- 200 a year, for the idler that guides a rubber track at a crawler's front.
- The hub joins a plastic wheel disc to two bearings on a fixed axle. Datum: the disc's middle plane.
- Disc: 20 thick, bore 70, with six M8 screws on a 92 circle. They enter from the outer side, through a loose steel ring.
- Bearings: sealed, 30 × 55 × 13. Circlips on the axle hold their outward faces at 26 either side.
- Fixed plates stand at 30 either side. The track's lugs reach in to a radius of 74.
- Load: 5.2 kN radially at worst, plus side knocks from the track. 77 rpm.
- Mud and water.

The axle stands still and the bearings' outer rings turn under the load, so those rings need a press fit or they creep. I bore the seats 13 deep to 55 N6, which is 54.967 to 54.986. A ring may measure 54.987 to 55, so the press is 0.001 to 0.033. H6 on 54.98 wouldn't assure it: a seat could reach 54.999, and the smallest ring would sit 0.012 loose. The model has the seats in the middle of the band, at 54.9765. Between them the bore drops to 48 and leaves a 3.5 mm shoulder for each ring.

The hub is 52 long, flush with the bearings, which leaves 4 mm to the plates on both sides.

A 69.9 pilot centres the disc. The wall outside the seats is then about 7.5 mm, stiff enough to keep them round. Behind the disc stands a 112 flange, 10 thick, tapped M8 six times. At a radius of 56 it stays 18 mm inside the lugs.

I turn it from C45 bar, the second side in soft jaws so that both seats run true. The threads are cut in a jig and the hub is zinc plated with the seats plugged, since 0.008 of zinc would narrow them by 0.016.

The model, in CadQuery:

```python
"""Idler hub."""

import math
import cadquery as cq

LEAD_IN = 0.5
BEARING_PRESS = 0.0235  # the middle of 55 N6; the seats stay free of zinc
DISC_T = 20
HUB_PILOT, HUB_FLANGE, HUB_FLANGE_T, HUB_PCD, HUB_SCREWS, HUB_PLAY = 70, 112, 10, 92, 6, 0.1
IDLER_HUB_L, IDLER_HUB_BORE, IDLER_BEARING = 52, 48, (30, 55, 13)  # 6006-2RS


def polar(radius, degrees):
    return radius * math.cos(math.radians(degrees)), radius * math.sin(math.radians(degrees))


def turned(profile):
    """A round body about z from its half section, as (diameter, z)."""
    return cq.Workplane("XZ").polyline([(d / 2, z) for d, z in profile]).close().revolve(360, (0, 0), (0, 1))


def both_ends(half):
    """A half section that is the same toward both ends."""
    return half + [(d, -z) for d, z in reversed(half)]


def hub_screws():
    return [polar(HUB_PCD / 2, (k + 0.5) * 360 / HUB_SCREWS) for k in range(HUB_SCREWS)]


def hub_flange(disc_t):
    """The flange, from its back to the pilot that centres the disc."""
    back, face, c = -disc_t / 2 - HUB_FLANGE_T, -disc_t / 2, LEAD_IN
    return [(HUB_FLANGE - 2 * c, back), (HUB_FLANGE, back + c), (HUB_FLANGE, face - c), (HUB_FLANGE - 2 * c, face), (HUB_PILOT - HUB_PLAY, face)]


seat, width = IDLER_BEARING[1] - BEARING_PRESS, IDLER_BEARING[2]
end, back, pilot, c = IDLER_HUB_L / 2, -DISC_T / 2 - HUB_FLANGE_T, HUB_PILOT - HUB_PLAY, LEAD_IN
hub = turned([(pilot - 2 * c, -end), (pilot, c - end), (pilot, back), *hub_flange(DISC_T), (pilot, end - c), (pilot - 2 * c, end),
              *both_ends([(seat + 2 * c, end), (seat, end - c), (seat, end - width), (IDLER_HUB_BORE, end - width)])])
hub = hub.cut(cq.Workplane("XY").pushPoints(hub_screws()).circle(8 / 2).extrude(end, both=True))

result = hub
```
